This gear turns the driven axle of a small solar rover at a fifth of the motor's speed. Quantity is 20,000 a year, and other kits may use it too.

The axle is a 2 mm steel rod with a short straight knurl at the gear's seat, 17.3 mm above the floor. The pinion is nylon: 10 teeth, module 0.5, 20°, shifted outward by 0.3 module, at 15.15 mm centres. The rod runs in loose holes in wood and can drop by 0.2 mm, and the teeth must keep driving then. The motor can stall with 5.9 mN m at the axle; top speed is 470 rpm, dry and dusty. Along the rod there is free space from 9 to 23 mm off the rover's middle, and the pinion's teeth span 12 to 19 mm. The gear must pass over a plain rod end to its seat.

Five times ten teeth makes 50, a 25 mm pitch circle. The tips are 1.1 modules high instead of 1, so the mesh keeps more overlap after the 0.2 mm drop, and the gear is 26.1 mm across, 4.2 mm clear of the floor. The teeth are thinned by 0.11 mm for backlash, because the wooden frame also lets the centres close up.

The tooth load at stall is 5.9 / 12.5 = 0.5 N, so a web and teeth 1.5 mm thick are enough. Acetal moulds accurately and runs dry against nylon.

A disc that thin would wobble on the rod, so it has a hub 4 mm long and 4.5 mm across, with 0.4 mm fillets. Six flats, 1.91 mm across, press on the rod and its knurl. The bore is open at both ends with a lead-in at each, so the gear goes on from either side.

CAD program (CadQuery, mm):

```python
"""Axle gear. z runs along the rod, away from the rover's middle; z = 0 is the web's inboard face, 13.4 mm off that middle."""

from math import acos, cos, degrees, pi, radians, sin, tan
import cadquery as cq

GEAR_GRIP = 1.91
MOUTH_D, LEAD_IN = 2.5, 0.4
ROOT_R = 0.4  # where a moulded wall meets its web
MODULE, PRESSURE_ANGLE = 0.5, 20
GEAR_TEETH = 50
GEAR_ADDENDUM = 1.1
DEDENDUM = 1.4
GEAR_THINNING = 0.11
GEAR_T = 1.5
GEAR_HUB_D, GEAR_HUB_L, GEAR_HUB_IN = 4.5, 4, 0.5


def polar(r, angle):
    return r * cos(radians(angle)), r * sin(radians(angle))


def gripping_bore(grip, mouth, end):
    """Six flats that press on a rod, with a lead-in at both ends."""
    bore = cq.Workplane("XY", origin=(0, 0, mouth)).polygon(6, grip / cos(pi / 6)).extrude(end - mouth)
    for z, way in ((mouth, 1), (end, -1)):
        lead_in = cq.Solid.makeCone(MOUTH_D / 2, MOUTH_D / 2 - LEAD_IN, LEAD_IN, cq.Vector(0, 0, z), cq.Vector(0, 0, way))
        bore = bore.union(cq.Workplane(obj=lead_in))
    return bore


def gear_outline(teeth, addendum, thinning):
    """Involute spur teeth, the first one on +x."""
    pitch_r, pressure = MODULE * teeth / 2, radians(PRESSURE_ANGLE)
    base_r, root_r, tip_r = pitch_r * cos(pressure), pitch_r - MODULE * DEDENDUM, pitch_r + MODULE * addendum
    thickness = MODULE * pi / 2 - thinning

    def half_angle(r):
        roll = acos(min(base_r / r, 1))
        return degrees(thickness / (2 * pitch_r) + tan(pressure) - pressure - tan(roll) + roll)

    foot_r = root_r + 0.3 * MODULE  # below it the gap ends in a round root
    middle_r = (foot_r + tip_r) / 2
    outline = cq.Workplane("XY").moveTo(*polar(foot_r, -half_angle(foot_r)))
    for k in range(teeth):
        middle, following = k * 360 / teeth, (k + 1) * 360 / teeth
        outline = (
            outline
            .threePointArc(polar(middle_r, middle - half_angle(middle_r)), polar(tip_r, middle - half_angle(tip_r)))
            .lineTo(*polar(tip_r, middle + half_angle(tip_r)))
            .threePointArc(polar(middle_r, middle + half_angle(middle_r)), polar(foot_r, middle + half_angle(foot_r)))
            .threePointArc(polar(root_r, (middle + following) / 2), polar(foot_r, following - half_angle(foot_r)))
        )
    return outline.close()


teeth = gear_outline(GEAR_TEETH, GEAR_ADDENDUM, GEAR_THINNING).extrude(GEAR_T)
hub = cq.Workplane("XY", origin=(0, 0, -GEAR_HUB_IN)).circle(GEAR_HUB_D / 2).extrude(GEAR_HUB_L)
bore = gripping_bore(GEAR_GRIP, -GEAR_HUB_IN, GEAR_HUB_L - GEAR_HUB_IN)

result = (
    teeth.union(hub)
    # the two circles where the hub meets the web
    .edges(cq.selectors.BoxSelector((-1, -1, -0.1), (1, 1, GEAR_T + 0.1)))
    .fillet(ROOT_R)
    .cut(bore)
)
```
